- Job: streamlined carrier for a small pool thruster. The vehicle's mount grips its outside.
- Datum: shaft axis, x forward, canister base at x = 1.0 mm.
- Canister: plain and round, 31.04 mm across at its base, 31.75 mm at x = 51.8. Turned any way.
- Lid: 33.6 mm across, x = 50.0 to 53.0.
- Leads: two 0.85 mm wires leave the lid's centre and turn upward at 3 mm radius.
- Coupler: 3.5 mm across, spinning, x = −1.5 to −14.7. Behind it spins a 9.4 mm flange that may sit 0.9 mm too far forward.
- A 41.4 mm propeller is already fitted behind the flange.
- Loads: 4.2 N along x either way, 0.045 N m about the axis, 84 g thruster.
- The thruster goes in and out by hand, without tools, and may be lifted front end first by 5 mm.
- Pool water, 4 m deep.
- 600 a year, with no money for moulds.

The propeller cannot pass through the pod from the front, nor the canister through a tapered tail. The pod is an open trough, loaded from above. At 600 a year without a mould, it is printed in PLA, open side up, which keeps supports out of the fits.

The trough's wall is mostly 2.1 to 2.5 mm, and 1.2 mm round the lid. It follows the canister's taper with 0.2 mm of play. Two saddles, each 4 mm long, centre the canister. The edges end 1.4 mm above the axis and lean 0.25 mm into canister and lid, so they snap over the widest line and grip by friction.

The lid stops on the nose at x = 53.0. A step at x = 49.1 catches its rim astern. The tail ends at x = −13.5, 1.2 mm from the flange. Its groove is 4.9 mm wide and falls 1.5 mm toward the tip, which keeps the coupler free when the front is lifted. A slot in the nose passes the leads. A 16 by 12 mm belly hole admits a fingertip to push the thruster out.

The model, in CadQuery:

```python
"""Pod."""

from math import radians, sqrt, tan
import cadquery as cq

POD_R = 18.2
POCKET_L = 53.9  # shoulder to nose
TROUGH_PLAY = 0.2  # the trough follows the canister's taper, this far off it
RELIEF_R, RELIEF_L = 17, 4.8  # room for the lid
TAIL_L, TAIL_TIP_R, TAIL_BLEND = 13.5, 4.7, 8
GROOVE_R, GROOVE_FLARE = 2.45, 2.2  # room for the coupler
GROOVE_DROP = 1.5  # the groove falls toward the tip, so that the coupler stays free if the lid end is lifted first
SLOT_W, SLOT_DEPTH, SLOT_CORNER = 3.2, 2.4, 1  # way for the leads
NOSE_EDGE = 0.4
SADDLE_X, SADDLE_W, SADDLE_ARC = (4, 44), 4, 110  # two low saddles hold the tapered canister on the axis
STOP_T = 0.9  # in the trough the nose's face stands out: the lid bears there under ahead thrust or a knock, with the spinning flange 1.2 clear of the tail
EDGE_H = 1.4  # the open side lies this far above the axis, so that the edges close past the canister's widest line
JAW_BITE, JAW_DEPTH, JAW_LEAD = 0.25, 1, 0.3  # the edges lean in, and are drawn free, this far into canister and lid
PUSH_L, PUSH_W = 16, 12  # a hole in the belly: a fingertip pushes the thruster out, and water drains
CANISTER_D, CANISTER_L, CANISTER_DRAFT = 31.75, 50.8, 0.4
LID_D, LID_L, LID_TOP, LID_DRAFT = 33.6, 3, 1.2, 1.5
RELIEF_X = POCKET_L - RELIEF_L
STOP_X = POCKET_L - STOP_T
MOUTH_X = STOP_X - LID_TOP
BASE_X = MOUTH_X - CANISTER_L
AXIS_X = (0, 0, 0), (1, 0, 0)


def outline(points, plane="XZ"):
    return cq.Workplane(plane).polyline(points).close()


def canister_r(z):
    """The canister's outside radius, z above its base."""
    return CANISTER_D / 2 - (CANISTER_L - z) * tan(radians(CANISTER_DRAFT))


def trough_r(x):
    return canister_r(x - BASE_X) + TROUGH_PLAY


def lid_r(z):
    """The lid's outside radius, z above the canister's mouth."""
    return LID_D / 2 - (z + LID_L - LID_TOP) * tan(radians(LID_DRAFT))


def jaw_section(held_r, bore_r):
    """The trough's edge, thickened inward: its crest bears on a round of held_r above the widest line."""
    crest_z, in_wall = EDGE_H - JAW_LEAD, (bore_r + POD_R) / 2
    crest = sqrt(held_r ** 2 - crest_z ** 2) - JAW_BITE
    return [(bore_r, -JAW_DEPTH), (in_wall, -JAW_DEPTH), (in_wall, EDGE_H), (crest + JAW_LEAD, EDGE_H), (crest, crest_z)]


# tail cone, trough and nose
pod = (
    cq.Workplane("XZ")
    .moveTo(-TAIL_L, 0)
    .lineTo(-TAIL_L, TAIL_TIP_R)
    .lineTo(0, POD_R)
    .lineTo(POCKET_L, POD_R)
    .tangentArcPoint((POCKET_L + POD_R, 0), relative=False)
    .close()
    .revolve(360, *AXIS_X)
    .edges(cq.selectors.NearestToPointSelector((0, 0, 0)))
    .fillet(TAIL_BLEND)
)

# open on top as far as the nose, whose free edge is broken
clear_r = POD_R + NOSE_EDGE
opening = (
    outline([(-POCKET_L, 0), (POCKET_L, 0), (POCKET_L, POD_R - NOSE_EDGE), (POCKET_L + 2 * NOSE_EDGE, clear_r), (-POCKET_L, clear_r)], "XY")
    .revolve(360, *AXIS_X)
    .intersect(
        cq.Workplane("XY", origin=(0, 0, EDGE_H))
        .box(4 * POCKET_L, 4 * POD_R, 2 * POD_R, centered=(True, True, False))
    )
)
pod = pod.cut(opening)

pocket = outline([(STOP_X, 0), (STOP_X, RELIEF_R), (RELIEF_X, RELIEF_R), (RELIEF_X, trough_r(RELIEF_X)), (0, trough_r(0)),
                  (0, GROOVE_R + GROOVE_FLARE), (-GROOVE_FLARE - GROOVE_R, 0)])
pod = pod.cut(pocket.revolve(360, *AXIS_X))

# groove for the coupler
groove = (
    cq.Workplane("YZ", origin=(0, 0, GROOVE_R))
    .slot2D(4 * GROOVE_R, 2 * GROOVE_R, 90)
    .workplane(offset=-TAIL_L)
    .slot2D(4 * GROOVE_R + 2 * GROOVE_DROP, 2 * GROOVE_R, 90)
    .loft()
)
pod = pod.cut(groove)

# leads the lid in onto its stop
lead_in = outline([(STOP_X, EDGE_H), (STOP_X, EDGE_H - STOP_T), (POCKET_L, EDGE_H)]).extrude(RELIEF_R, both=True)
pod = pod.cut(lead_in)

# slot for the leads
slot = (
    cq.Workplane("XY", origin=(POCKET_L, 0, -SLOT_W / 2))
    .rect(2 * SLOT_DEPTH, SLOT_W)
    .extrude(POD_R + SLOT_W)
    .edges("|Z")
    .fillet(SLOT_CORNER)
)
pod = pod.cut(slot)

for start in SADDLE_X:
    seat = [(x, canister_r(x - BASE_X)) for x in (start, start + SADDLE_W)]
    saddle = (
        outline([*seat, (start + SADDLE_W, RELIEF_R), (start, RELIEF_R)], "XY")
        .revolve(SADDLE_ARC, *AXIS_X)
        .rotate(*AXIS_X, -90 - SADDLE_ARC / 2)
    )
    pod = pod.union(saddle)

# along the tapered canister, then along the lid
canister_jaw = (
    cq.Workplane("YZ")
    .polyline(jaw_section(canister_r(-BASE_X), trough_r(0))).close()
    .workplane(offset=RELIEF_X)
    .polyline(jaw_section(canister_r(RELIEF_X - BASE_X), trough_r(RELIEF_X))).close()
    .loft()
)
lid_jaw = (
    cq.Workplane("YZ", origin=(RELIEF_X, 0, 0))
    .polyline(jaw_section(lid_r(RELIEF_X - MOUTH_X), RELIEF_R)).close()
    .workplane(offset=RELIEF_L)
    .polyline(jaw_section(lid_r(POCKET_L - MOUTH_X), RELIEF_R)).close()
    .loft()
)
jaw = canister_jaw.union(lid_jaw)
pod = pod.union(jaw).union(jaw.mirror("XZ"))

# push-out hole
push_hole = cq.Workplane("XY", origin=(POCKET_L / 2, 0, 0)).slot2D(PUSH_L, PUSH_W).extrude(-2 * POD_R)
pod = pod.cut(push_hole)

result = pod
```
